Underside cover of a folding quadcopter; 200,000 a year. Datum: centreline, y from the nose, z from the ground; mm.

- Hull: joint at z 12.1, half-width 19.3 from y 33.7 to 100, then up to 33.2, ending at y 128.1. Bosses for 1.7 screws end at z 6.5, at (±11, 51.8) and (±12.5, 119). Dowels, 2.6 x 3, at (±28.5, 123.2).
- Rear arms: hinges at (±29, 111.5), undersides at z 5, roots 6.9 thick, opening 110°. Pivot foot 5.1 x 1.2, screwed from below; its 2.2 peg at (±20.5, 103.2). The hull holds the pivot's top, so that a knock up or down on the arm doesn't twist the cover. A knock puts 667 N mm on the open stop.
- Camera brackets: 3.6 thick, from x ±14.4, entering at the front; side screws at y 39.5, z 7.7.
- Video board 24 x 34 at (0, 75), z 8.2, holes at ±(9.5, 14.5); it needs air, as do electronics above y 42.
- Downward camera 8.5 square at (0, 104), lens 6.
- Driver access at (±24, 120.3).
- It stands on the ground.

This cover is also the rear hinges' seat, so the hinge loads shape it more than the skin does. It is an ABS moulding with 1 mm walls, and side pins form the bracket screws' holes.

Each hinge stands on a 7.8 mm pad whose foot goes on down to the ground, so the screw's recess and the landing foot are one feature. The front pair of screw wells becomes feet in the same way.

The open arm meets a block that ends at the cover's side, only about 6 mm along the arm from the hinge. A knock of 667 N mm presses on it with about 667/6 = 110 N, too much to leave to a thin wall. So the block takes the hull's dowel, which carries the load up into the frame.

Eleven 24 x 1.5 mm slots cool the video board and nine of 11 x 1.5 feed the electronics above. Ribs form a pocket round the downward camera, and 4.2 mm holes let a driver through at the tail.

CAD program (CadQuery, mm):

```python
"""Belly cover."""

import math
import cadquery as cq

WALL = 1.0
DRAFT = 0.7  # walls
PIN_DRAFT = 0.6  # bosses, ribs and bores
SHUT_OFF = 3  # the edges of notches, beside which the halves of a mould shut on each other
CORNER, FOOT = 0.5, 0.3  # inside radii: where walls meet, and at the feet of ribs and bosses
PLAY = 0.2  # between mouldings that move
GAP = 0.1  # on each side, between mouldings that sit in each other
SLIP = 0.3  # across a pocket for a bought part
BIG_CLEAR = 1.9
BIG_HEAD = 3.8
SMALL_PILOT = 1.1
SMALL_CLEAR = 1.6
SMALL_HEAD = 3.1
SMALL_BOSS = 3.1


def whole(half):
    """An outline from its +x half."""
    return [*half, *[(-x, y) for x, y in half[::-1]]]


def slope(draft):
    return math.tan(math.radians(draft))


TAIL_Y, WING_X = 128.5, 33.6
NOSE_SEAM = 47
FLOOR_Z, KEEL_Z, BELLY_Z = 28.8, 12.1, 2.3  # undersides of the head, the hull and the belly cover
KEEL_X, KEEL_Y, KEEL_R, WING_Y = 19.5, 33.5, 1.5, 100
# The wing's outline at the nose seam; its front wall reaches WING_Y at the head's floor
WING_FRONT = WING_Y - (NOSE_SEAM - FLOOR_Z) * slope(DRAFT)
WING = whole([(24 + (WING_FRONT - 94) * (WING_X - 24) / (104 - 94), WING_FRONT), (WING_X, 104), (WING_X, 117.6), (31.3, 125.3), (20, TAIL_Y)])
TAIL_PILLAR = (24, 120.3)
DECK_SCREW = (11, 51.8)
BELLY_SCREWS, BELLY_BOSS_Z = (DECK_SCREW, (12.5, 119)), 6.5
VIDEO_AT = (0, 75, 8.2)
VIDEO_HOLE = (9.5, 14.5)
FLOW_Y, FLOW_W, FLOW_LENS = 104, 8.5, 6
BELLY_VENTS, BELLY_VENT_PITCH, BELLY_VENT_LENGTH = 11, 3, 24
INLETS, INLET_Y, INLET_LENGTH = 9, 42, 11  # vents under the shaft that leads up to the flight board
SWING = 110
ROOT_Z0 = 2.5
ROOT_Z1 = 9.4
PIVOT_D, PIVOT_PLAY, PIVOT_FOOT, SEAT_WEB, HUB_D = 5.3, 0.2, 1.2, 1.6, 7.8
KEY_AT, KEY_D, KEY_H = (8.5, -8.3), 2.2, 2.8  # the peg that keeps the pivot from turning
PIVOT_H = ROOT_Z1 - ROOT_Z0 + PLAY
STOP_BLOCK = (0.8, 9)
STOP_DOWEL = (11.2, 3.5)
DOWEL_D = 2.6
STOP_GAP = 0.05  # at the block's top; its draft closes it at the arm's underside
REAR_HINGE, REAR_NECK = (29, 111.5, 2.5), 8.6
PAD_Z = REAR_HINGE[2] + ROOT_Z0
LIP_Z = PAD_Z - PLAY
TILT_Y = 18.5
TILT_Z = 10.4
CHEEK_X = 14.4
CHEEK_ARM_H = 3.6
CHEEK_SCREW = (21, -2.7)


def post(at, root, tip, d, draft=PIN_DRAFT):
    """An upright boss or core pin, d across at its tip."""
    high = abs(tip - root)
    foot, way = cq.Vector(at[0], at[1], root), cq.Vector(0, 0, math.copysign(1, tip - root))
    if draft:
        return cq.Workplane(obj=cq.Solid.makeCone(d / 2 + high * slope(draft), d / 2, high, foot, way))
    return cq.Workplane(obj=cq.Solid.makeCylinder(d / 2, high, foot, way))


def hole(at, z0, z1, d):
    return post(at, z0, z1, d, 0)


def lead_in(at, z, d, way, size=0.3):
    """The chamfer at the mouth of a hole that runs from z along way."""
    return post(at, z - way * 0.05, z + way * size, d, 45)


def rib(x, y, across, along, root, tip, draft=PIN_DRAFT):
    """An upright block, across by along at its tip."""
    spread = 2 * abs(tip - root) * slope(draft)
    return cq.Workplane(origin=(x, y, root)).rect(across + spread, along + spread).extrude(tip - root, taper=draft)


def both(*solids):
    """Features of the +x side, and their twins."""
    half = solids[0]
    for solid in solids[1:]:
        half = half.union(solid)
    return half.union(half.mirror("YZ"))


def hull_body(by=0.0):
    """The belly cover as a solid, or the room that lies by inside it."""
    top, height = KEEL_Z + by, KEEL_Z - BELLY_Z
    lean = (FLOOR_Z - top) * slope(DRAFT)
    front, back = KEEL_Y + by + lean, WING_Y + 10
    outline = cq.Sketch().rect(2 * (KEEL_X - by - lean), back - front).vertices().fillet(max(KEEL_R - by, 2 * CORNER) - lean)
    keel = cq.Workplane(origin=(0, (front + back) / 2, top)).placeSketch(outline).extrude(-height, taper=DRAFT)
    wing = (
        cq.Workplane(origin=(0, 0, top))
        .polyline(WING)
        .close()
        .offset2D(-by - (NOSE_SEAM - top) * slope(DRAFT), "intersection")
        .extrude(-height, taper=DRAFT)
    )
    return keel.union(wing)


def hull_room():
    """The room inside the belly cover, rounded along its floor and at the sharp corners of the wings."""

    def rounded(edge):
        c = edge.Center()
        at_floor = c.z < BELLY_Z + WALL + 0.1
        at_corner = c.z < KEEL_Z and abs(c.x) > 25 and not 115 < c.y < 120
        return at_floor or at_corner

    return hull_body(WALL).edges().filter(rounded).fillet(CORNER)


def at_stop(x, y):
    """A place in the open arm's frame; its neck then lies against the stop."""
    frame = cq.Location((REAR_HINGE[0], REAR_HINGE[1], 0), (0, 0, 1), SWING)
    return (frame * cq.Location((x, y, 0))).toTuple()[0][:2]


def hinge_slot():
    """The opening in the body's side that the arm's root swings in."""
    x, y, _ = REAR_HINGE
    near, far = [at_stop(REAR_NECK + 0.03, -along) for along in (2, 70)]
    top = KEEL_Z + 1
    return (
        cq.Workplane(origin=(0, 0, top))
        .polyline([(x - 1.05, y - 14), (far[0], y - 14), far, near])
        .close()
        .offset2D((top - LIP_Z) * slope(SHUT_OFF), "intersection")
        .extrude(LIP_Z - top, taper=SHUT_OFF)
    )


# Where the left pivot's peg stands
KEY_PLACE = (REAR_HINGE[0] - KEY_AT[0], REAR_HINGE[1] + KEY_AT[1])
STOP_DOWEL_AT = at_stop(STOP_DOWEL[0], -STOP_DOWEL[1])


def cheek_notch():
    """The way of a camera bracket, here called a cheek: through the front wall, and on along the floor."""
    x, width, floor = CHEEK_X + CHEEK_ARM_H / 2 - GAP, CHEEK_ARM_H + SLIP, BELLY_Z + WALL
    return [rib(x, y, width, along, KEEL_Z + 1, floor, draft) for y, along, draft in ((KEEL_Y + WALL / 2, 3, SHUT_OFF), (KEEL_Y + 6.5, 11, PIN_DRAFT))]


CHEEK_SCREW_AT = TILT_Y + CHEEK_SCREW[0], TILT_Z + CHEEK_SCREW[1]
CHEEK_SCREW_X = KEEL_X - 0.1


def make_belly():
    """The cover under the hull."""
    video_posts = [(VIDEO_AT[0] + s * VIDEO_HOLE[0], VIDEO_AT[1] + s * VIDEO_HOLE[1]) for s in (1, -1)]
    video_rests = [(VIDEO_AT[0] - s * VIDEO_HOLE[0], VIDEO_AT[1] + s * VIDEO_HOLE[1]) for s in (1, -1)]
    floor = BELLY_Z + WALL

    # The shell, rounded where the wings meet the keel
    belly = hull_body().edges(cq.selectors.BoxSelector((-21, 99, 5), (21, 102, 10))).fillet(CORNER)
    belly = belly.cut(hull_room())
    belly = belly.cut(both(hinge_slot())).cut(both(*cheek_notch()))

    # The pads that the arms ride on and the feet under them
    belly = belly.union(both(
        post(REAR_HINGE, BELLY_Z + WALL / 2, PAD_Z, HUB_D),
        post(REAR_HINGE, BELLY_Z + WALL / 2, 0, BIG_HEAD + 2 * WALL, 8),
    ))

    # The bosses for the pivots' pegs, and the blocks that stop the open arms, each dowelled to the hull
    near, far = STOP_BLOCK
    key_z = PAD_Z + PIVOT_H - GAP
    block = (
        rib(REAR_NECK + STOP_GAP + far / 2, -(near + far) / 2, far, far - near, BELLY_Z, KEEL_Z)
        .rotate((0, 0, 0), (0, 0, 1), SWING)
        .translate((REAR_HINGE[0], REAR_HINGE[1], 0))
    )
    key_boss = post(KEY_PLACE, BELLY_Z, key_z, KEY_D + 2 * WALL)
    key_rib = rib(KEY_PLACE[0], WING_Y + 1.2, KEY_D + WALL, 2, BELLY_Z, KEEL_Z - 2 * GAP)
    belly = belly.union(both(block, key_boss, key_rib).intersect(hull_body(WALL / 2)))
    belly = belly.cut(both(post(STOP_DOWEL_AT, KEEL_Z, floor + WALL, DOWEL_D - 0.05)))
    belly = belly.cut(both(lead_in(STOP_DOWEL_AT, KEEL_Z, DOWEL_D + GAP, -1)))

    # Screw wells, of which the front pair goes on down as feet; the video board's posts; the pocket of the downward camera
    belly = belly.union(both(
        *(post(at, BELLY_Z + WALL / 2, BELLY_BOSS_Z, BIG_HEAD + 2 * WALL) for at in BELLY_SCREWS),
        post(BELLY_SCREWS[0], BELLY_Z + WALL / 2, 0, BIG_HEAD + 2 * WALL, 8),
    ))
    for at in video_posts:
        belly = belly.union(post(at, floor, VIDEO_AT[2], SMALL_BOSS))
    for at in video_rests:
        belly = belly.union(post(at, floor, VIDEO_AT[2], 1.6))
    pocket = FLOW_W + SLIP
    belly = belly.union(cq.Workplane(origin=(0, FLOW_Y, floor)).rect(pocket + 2 * WALL, pocket + 2 * WALL).extrude(2.5))
    belly = belly.edges(cq.selectors.BoxSelector((-13.5, 45, BELLY_Z - 0.1), (13.5, 122, floor + 0.1))).fillet(FOOT)
    belly = belly.cut(cq.Workplane(origin=(0, FLOW_Y, floor)).rect(pocket, pocket).extrude(KEEL_Z - floor))

    # The sockets for the pivots and their pegs, and the ways for their screws
    head = PAD_Z - PIVOT_FOOT - SEAT_WEB
    belly = belly.cut(both(
        hole(REAR_HINGE, PAD_Z - PIVOT_FOOT, PAD_Z + 1, PIVOT_D - PIVOT_PLAY + GAP),
        hole(REAR_HINGE, head, PAD_Z, BIG_CLEAR),
        post(REAR_HINGE, -1, head, BIG_HEAD),
        hole(KEY_PLACE, key_z, key_z - KEY_H, KEY_D + GAP),
        post(KEY_PLACE, key_z, floor + WALL, KEY_D - 0.4),
    ))
    for at in BELLY_SCREWS:
        belly = belly.cut(both(post(at, -1, BELLY_BOSS_Z - WALL, BIG_HEAD), hole(at, floor, BELLY_BOSS_Z, BIG_CLEAR)))
    for at in video_posts:
        belly = belly.cut(post(at, VIDEO_AT[2], floor, SMALL_PILOT))

    # Vents, the camera's window, and holes that let a driver reach the top shell's screws
    for y, count, length in ((VIDEO_AT[1], BELLY_VENTS, BELLY_VENT_LENGTH), (INLET_Y, INLETS, INLET_LENGTH)):
        belly = belly.cut(
            cq.Workplane(origin=(0, y, BELLY_Z))
            .rarray(BELLY_VENT_PITCH, 1, count, 1)
            .slot2D(length, BELLY_VENT_PITCH / 2, 90)
            .extrude(WALL)
        )
    belly = belly.cut(hole((0, FLOW_Y), BELLY_Z, floor, FLOW_LENS + SLIP))
    belly = belly.cut(both(hole(TAIL_PILLAR, BELLY_Z, floor, BIG_HEAD + 2 * PLAY)))

    # Pads and holes for the cheeks' screws
    pad = cq.Workplane("YZ", origin=(KEEL_X - 0.8, *CHEEK_SCREW_AT)).circle((SMALL_HEAD + 0.6) / 2).extrude(CHEEK_SCREW_X - KEEL_X + 0.8)
    bore = cq.Workplane("YZ", origin=(KEEL_X - 3, *CHEEK_SCREW_AT)).circle(SMALL_CLEAR / 2).extrude(4)
    return belly.union(both(pad)).cut(both(bore))


result = make_belly()
```
